This plate hangs a micro servo on a model helicopter's tail boom. Origin: the servo's centre on the plate's front face, x along the boom.

The servo body, 21 × 11 mm, goes in from the front, tilted, lead first. Its tabs rest on the front, out to x ±14.75. M2.5 × 4 nylon screws hold them at x ±13.2, y 0, and should each break at 200 N before the plate gives.

Two boom clamps stand behind. Their flat posts, 4.2 mm wide, are centred on x ±17.1, and each takes a 2 mm screw from the front at y 0. Below y -7.7 the clamps also fill the space beyond x ±14.6, front and back.

The pushrod pulls 9 N along x, 12 mm in front. Temperature: -10 to 50 °C. We need 20,000 a year, and other hole spacings in batches of a few hundred, without new tooling.

Changing hole spacings rule out a mould or a die, so I rout the plate from 2 mm rigid PVC sheet and tap it in the same set-up.

The window is 21.6 × 11.6 mm, which leaves 0.3 mm a side to tilt the servo in. Its R1 corners allow a 2 mm cutter.

An M2.5 nut is 5 mm across flats and would reach x 15.7, but the posts begin at 15.0. So the plate carries the thread: 2 mm holds four turns, estimated to bear 300 N, still to be tested. In normal use the rod's tilting load puts a pull of only about 9 × 12 / 26.4 = 4 N on a screw.

Clearance holes of 2.2 mm sit at x ±17.1. The outline is 38.8 × 21.4 mm with two R9 corners. Below y -6 it narrows to 29 mm, so that it passes between the clamps with 0.1 mm a side.

The part in FreeCAD (millimetres):

```python
"""Support plate."""

import FreeCAD as App
import Part
from FreeCAD import Vector

CASE_L = 21
CASE_W = 11
PLATE_L, PLATE_W, PLATE_T, PLATE_R = 38.8, 21.4, 2, 9
TONGUE_L, NOTCH_Y, PLATE_CORNER_R = 29, -6, 1
WINDOW_PLAY = 0.3  # lets the servo in tilted, lead first
NYLON_X = 13.2
NYLON_D = 2.5
CLAMP_X = 17.1
TAPPER_CLEAR = 2.2


def upright_edges(shape):
    return [e for e in shape.Edges if abs(e.CenterOfMass.z + PLATE_T / 2) < 1e-6]


def plate_blank():
    points = [
        Vector(-TONGUE_L / 2, -PLATE_W / 2, 0),
        Vector(TONGUE_L / 2, -PLATE_W / 2, 0),
        Vector(TONGUE_L / 2, NOTCH_Y, 0),
        Vector(PLATE_L / 2, NOTCH_Y, 0),
        Vector(PLATE_L / 2, PLATE_W / 2, 0),
        Vector(-PLATE_L / 2, PLATE_W / 2, 0),
        Vector(-PLATE_L / 2, NOTCH_Y, 0),
        Vector(-TONGUE_L / 2, NOTCH_Y, 0),
    ]
    outline = Part.Face(Part.makePolygon(points + points[:1]))
    blank = outline.extrude(Vector(0, 0, -PLATE_T))
    blank = blank.makeFillet(PLATE_CORNER_R, [e for e in upright_edges(blank) if e.CenterOfMass.y < 0])
    return blank.makeFillet(PLATE_R, [e for e in upright_edges(blank) if e.CenterOfMass.y > PLATE_W / 2 - 0.01])


def window_block():
    length = CASE_L + 2 * WINDOW_PLAY
    width = CASE_W + 2 * WINDOW_PLAY
    block = Part.makeBox(length, width, PLATE_T, Vector(-length / 2, -width / 2, -PLATE_T))
    return block.makeFillet(PLATE_CORNER_R, upright_edges(block))


window = window_block()
plate = plate_blank().cut(window)
for side in (-1, 1):
    # tapped M2.5
    plate = plate.cut(Part.makeCylinder(NYLON_D / 2, PLATE_T + 2, Vector(side * NYLON_X, 0, -PLATE_T - 1)))
    plate = plate.cut(Part.makeCylinder(TAPPER_CLEAR / 2, PLATE_T + 2, Vector(side * CLAMP_X, 0, -PLATE_T - 1)))

result = plate
Part.show(result)
```
